- Joins a lamp shade's neck to its pivot; one on each side, so 4,000 a year.
- Datum: the neck's vertical centre line. Distances run outward along the level pivot axis.
- Neck: 1 mm steel, 45 mm outside, with a 5.5 mm hole on the axis.
- Yoke arm: inner face at 31 mm; an 18 mm strip whose round end is centred on the axis. The boss should stay hidden behind it at every tilt.
- Between boss and arm: a fibre washer, 5.2 x 8.9 x 1 mm, which must stay centred and turn with the boss.
- Knob: its M5 stud reaches in to 23.5 mm and pulls with a few hundred newtons.
- Stop: a 2 x 8 mm spring pin, parallel to the axis and 6.2 mm from it on the side toward the wall, with its outer end at 33.3 mm. It takes 571 N sideways.
- The neck may not be crushed.

The boss must become one with a thin neck, so it is silver brazed on. That rules out leaded free-cutting steel, and I use S235. It is milled, because the saddle and the lug are not round about the pivot.

The saddle has the neck's own radius, 22.5 mm, for an even brazing gap. The body is 10.5 mm across and 8 mm long on its axis, tapped M5 right through. The stud gets about 6 mm of thread and stops 1 mm short of the neck, so it clamps the arm and never presses on the shade.

A 9.1 mm recess, 0.5 mm deep, centres the fibre washer, which a spot of glue holds. The washer stands 0.5 mm proud, so the steel faces never rub.

For the stop pin a lug of 2.5 mm radius grows out of the body. Its hole is 7 mm deep and holds 5.2 mm of the pin. The lug reaches 8.7 mm from the axis, inside the arm's 9 mm round end.

The model, in FreeCAD:

```python
"""Pivot boss.

z = 0 is the neck's outside on the pivot axis, 22.5 mm from the neck's centre line; z points outward, x toward the wall.
"""

import math
import FreeCAD as App
import Part
from FreeCAD import Vector

PIN_D = 2
PIN_DEPTH = 7
NECK_D = 45
STUD = 5
BOSS_D = 10.5
STOP_R = 6.2
LUG_R = 2.5
FRICTION_T = 1
RECESS_D = 9.1
RECESS = 0.5
YOKE_GAP = 62
BOSS_X = YOKE_GAP / 2 - FRICTION_T  # seat of a friction washer
BOSS_L = BOSS_X + RECESS - NECK_D / 2
LUG_ANGLE = math.acos((BOSS_D / 2 - LUG_R) / STOP_R)  # where the lug's flanks leave the boss


def boss_outline():
    """Round, with a lug for the stop pin on the side toward the wall."""
    c, s = math.cos(LUG_ANGLE), math.sin(LUG_ANGLE)
    r = BOSS_D / 2
    p1 = Vector(r * c, r * s, 0)
    p2 = Vector(r * c, -r * s, 0)
    p3 = Vector(STOP_R + LUG_R * c, -LUG_R * s, 0)
    p4 = Vector(STOP_R + LUG_R * c, LUG_R * s, 0)
    return Part.Wire([
        Part.Arc(p1, Vector(-r, 0, 0), p2).toShape(),
        Part.LineSegment(p2, p3).toShape(),
        Part.Arc(p3, Vector(STOP_R + LUG_R, 0, 0), p4).toShape(),
        Part.LineSegment(p4, p1).toShape(),
    ])


# saddle that fits the neck
saddle = Part.makeCylinder(
    NECK_D / 2, 2 * BOSS_D, Vector(0, -BOSS_D, -NECK_D / 2), Vector(0, 1, 0)
)

boss = Part.Face(boss_outline()).extrude(Vector(0, 0, 2 * BOSS_L))
boss.translate(Vector(0, 0, -BOSS_L))

stud_hole = Part.makeCylinder(STUD / 2, 2 * BOSS_L, Vector(0, 0, -BOSS_L))
recess = Part.makeCylinder(RECESS_D / 2, RECESS, Vector(0, 0, BOSS_L - RECESS))
pin_hole = Part.makeCylinder(PIN_D / 2, PIN_DEPTH, Vector(STOP_R, 0, BOSS_L - PIN_DEPTH))

result = boss.cut(saddle).cut(stud_hole).cut(recess).cut(pin_hole)
Part.show(result)
```
